In a small toy car, the front axle's bearing tube is steered by hand about an upright pin. Design that pin. Datum: the point where the pin's axis crosses the tube's axis, z up.

Requirements:
- Hold the tube, 3.5 mm outside, square to the pin at z = 0.
- Turn in a bush of 3.5 mm bore that reaches from z = 3.75 to 10.75, and stay in it when the car is lifted.
- Squeeze a rubber ring, 3.5 bore x 1.5 cord, by 20 to 25% against the bush's lower face, to hold the setting.
- Room: a blind hole 6.6 mm wide above the bush, ending at z = 12.75; a 7.4 mm bore round the pin from z = -0.25 to 3.75; the floor at z = -21.75.
- Carry 840 N mm of sideways tilt.
- No rust, no lead. Yearly need: 2,000.

Tilt decides the journal. At 3.45 mm diameter it sees 840 / 4.03 = 208 MPa, which 303 stainless bar carries at a yield of about 240. The same diameter leaves 0.05 mm of play in the bush.

Below the journal the pin grows to 6 mm, so that a 3.55 mm cross hole fits through it with room for retaining compound round the tube. The hole is reamed and has a 0.3 mm lead-in.

The shoulder is at z = 2.6. That leaves 1.15 mm for the 1.5 mm ring, a squeeze of 23%.

Above the bush, a groove of 2.3 mm diameter and 0.65 width takes a standard E-clip, which keeps the ring squeezed and the pin in. A land of about 1.1 mm backs the clip, and the pin ends at 12.45, inside the blind hole. The lower end is a head, 8 mm across and 0.8 thick. Everything but the cross hole is turned on one axis.

CAD program (CadQuery, mm):

```python
"""Kingpin."""

import cadquery as cq

LEAD_IN = 0.3  # on the cross hole's mouth and on the pin's top end
WHEEL_D = 43.5
AXLE_Z = WHEEL_D / 2
CLIP_PLAY, CLIP_LAND = 0.05, 1.1  # in an E-clip's groove, and the shaft beyond it
TUBE_D = 3.5
TUBE_SEAT = TUBE_D + 0.05  # reamed, with room for retaining compound
BELLY_Z = 25.5
DROP = BELLY_Z - AXLE_Z  # from the tube's axis up to the bush's lower face
KINGPIN_D = 6
KINGPIN_HEAD_D, KINGPIN_HEAD_T, KINGPIN_HEAD_Z = 8, 0.8, -3.2
BUSH_BORE = 3.5
BUSH_L = 7
JOURNAL_D = BUSH_BORE - 0.05
RING_GAP = 1.15
PIN_CLIP_BORE = 2.3
PIN_CLIP_T = 0.6
KINGPIN_SHOULDER = DROP - RING_GAP
KINGPIN_NECK = DROP + BUSH_L - CLIP_PLAY  # where the clip's groove begins

pin = (
    cq.Workplane("XY", origin=(0, 0, KINGPIN_HEAD_Z - KINGPIN_HEAD_T))
    .circle(KINGPIN_HEAD_D / 2)
    .extrude(KINGPIN_HEAD_T)
    .faces(">Z")
    .workplane()
    .circle(KINGPIN_D / 2)
    .extrude(KINGPIN_SHOULDER - KINGPIN_HEAD_Z)
    .faces(">Z")
    .workplane()
    .circle(JOURNAL_D / 2)
    .extrude(KINGPIN_NECK - KINGPIN_SHOULDER)
    .faces(">Z")
    .workplane()
    .circle(PIN_CLIP_BORE / 2)
    .extrude(PIN_CLIP_T + CLIP_PLAY)
    .faces(">Z")
    .workplane()
    .circle(JOURNAL_D / 2)
    .extrude(CLIP_LAND)
    .faces(">Z")
    .edges()
    .chamfer(LEAD_IN)
)

result = (
    pin.copyWorkplane(cq.Workplane("XZ", origin=(0, -KINGPIN_D / 2, 0)))
    .pushPoints([(0, 0)])
    .cskHole(TUBE_SEAT, TUBE_SEAT + 2 * LEAD_IN, 90)
)
```
